Six arm blocks in a drone need their tops held together, around batteries that are lifted out from above. Dimensions are from the aircraft's centre, x aft.

- Block tops are level, at radius 106 mm (±90°) and 150 mm (30° either side of x, front and rear), with two M3 screws 32 mm apart across each arm. A glue port in the middle of each block must stay open.
- Peak thrust pushes each block top inward with up to 1.1 kN.
- Two packs side by side, 138 mm wide and 198 to 207 mm long, pass through.
- Bought foam bumpers, 28 mm wide, stop the packs at both ends. They slip 6 mm onto a 2.5 mm sheet edge and leave 9 mm of foam in front.
- Battery plugs start at x = 131.5, within y = ±27.
- Screws below at (121.6, ±44) and glue holes at (±114.6, ±44) must be reached with a key or syringe. The two glue holes at y = -44 also take a 3 mm spring pin each, driven from above with a punch once the ring is on.
- Yearly need: 300.

Six inward pushes on a closed frame put compression and bending into its sides, both in the sheet's own plane, so a flat hoop can carry them without a plate across the battery space. I cut it by laser from 2.5 mm 6061-T6, the thickness the bumpers fit, and anodise it.

The sides are about 20 mm wide. The end bars stop at x = ±130, which clears the battery plugs by 1.5 mm. A tongue 34 mm wide at its tip reaches in to x = ±108 at each end and holds a bumper. With 9 mm of foam on each, the gap is 198 mm: the shortest pack just touches, and the longest squeezes each foam by 4.5 mm.

Over each block are two screw holes and a 3.4 mm hole for the glue port. Holes of 4.5 mm give access below; those at x = ±114.6 break into the inner edge.

The model, in build123d:

```python
"""Top ring. Takes the arms' bending as a hoop round the batteries."""

import math
from build123d import *

AZIMUTHS = [150 + 60 * k for k in range(6)]  # motors 1 to 6, from front right over the left side
M3_CLEAR = 3.4
M4_CLEAR = 4.5
RING_T = 2.5
BLOCK_W = 40
BLOCK_L = 20
BLOCK_SCREW = 16
SIDE_BLOCK_R, CORNER_BLOCK_R = 106, 150
RING_BAR, RING_INSIDE = 130, [(108, 17), (114, 26), (114, 50), (104, 76), (90, 83), (20, 96)]  # a padded tongue at each end stops the batteries
SADDLE_Y = 44
SADDLE_TOP_X = 7
PDB_W = 74
LEG_LEAN = 5
LEG_TOE_IN = 6
LEG_FOOT = 42
LEG_BOW = (328, 66)
LEG_KNEE = (132, 18)
TEE_X = 143


def sin(degrees):
    return math.sin(math.radians(degrees))


def cos(degrees):
    return math.cos(math.radians(degrees))


def four(x, y):
    return [(x, y), (-x, y), (-x, -y), (x, -y)]


def both_sides(half):
    """A whole outline from its half on +y."""
    return [*half, *((x, -y) for x, y in reversed(half))]


def four_quarters(quarter):
    """A whole outline from its quarter between +x and +y."""
    return both_sides([*quarter, *((-x, y) for x, y in reversed(quarter))])


def is_side(azimuth):
    return azimuth % 180 == 90


def block_radius(azimuth):
    return SIDE_BLOCK_R if is_side(azimuth) else CORNER_BLOCK_R


def on_arm(azimuth, radius, across=0):
    return (radius * cos(azimuth) - across * sin(azimuth), radius * sin(azimuth) + across * cos(azimuth))


LEG_RISE = LEG_FOOT * cos(LEG_TOE_IN) + LEG_BOW[0] * (sin(LEG_TOE_IN + LEG_BOW[1]) - sin(LEG_TOE_IN)) + LEG_KNEE[0] * (1 - cos(LEG_KNEE[1]))
CROSS_X = TEE_X - LEG_RISE * sin(LEG_LEAN)
BLOCK_SCREWS = [on_arm(az, block_radius(az), side * BLOCK_SCREW) for az in AZIMUTHS for side in (-1, 1)]
BLOCK_CORNERS = [on_arm(30, CORNER_BLOCK_R + BLOCK_L / 2, -BLOCK_W / 2), on_arm(30, CORNER_BLOCK_R + BLOCK_L / 2, BLOCK_W / 2), (BLOCK_W / 2 + 2, SIDE_BLOCK_R + BLOCK_L / 2)]
SADDLE_SCREWS, TIE_SCREWS = ([(end * (CROSS_X + SADDLE_TOP_X), y) for y in (-SADDLE_Y, SADDLE_Y)] for end in (-1, 1))
SADDLES = four(CROSS_X, SADDLE_Y)

with BuildPart() as ring:
    with BuildSketch() as plan:
        Polygon(*four_quarters([(RING_BAR, PDB_W / 2 + 3), *BLOCK_CORNERS]), align=None)
        Polygon(*four_quarters(RING_INSIDE), align=None, mode=Mode.SUBTRACT)
        fillet(plan.vertices(), 3)
        with Locations(*BLOCK_SCREWS, *(on_arm(azimuth, block_radius(azimuth)) for azimuth in AZIMUTHS)):
            Circle(M3_CLEAR / 2, mode=Mode.SUBTRACT)
        with Locations(*TIE_SCREWS, *SADDLES):
            Circle(M4_CLEAR / 2, mode=Mode.SUBTRACT)  # for the key, the syringe and the punch
    extrude(amount=RING_T)

result = ring.part
```
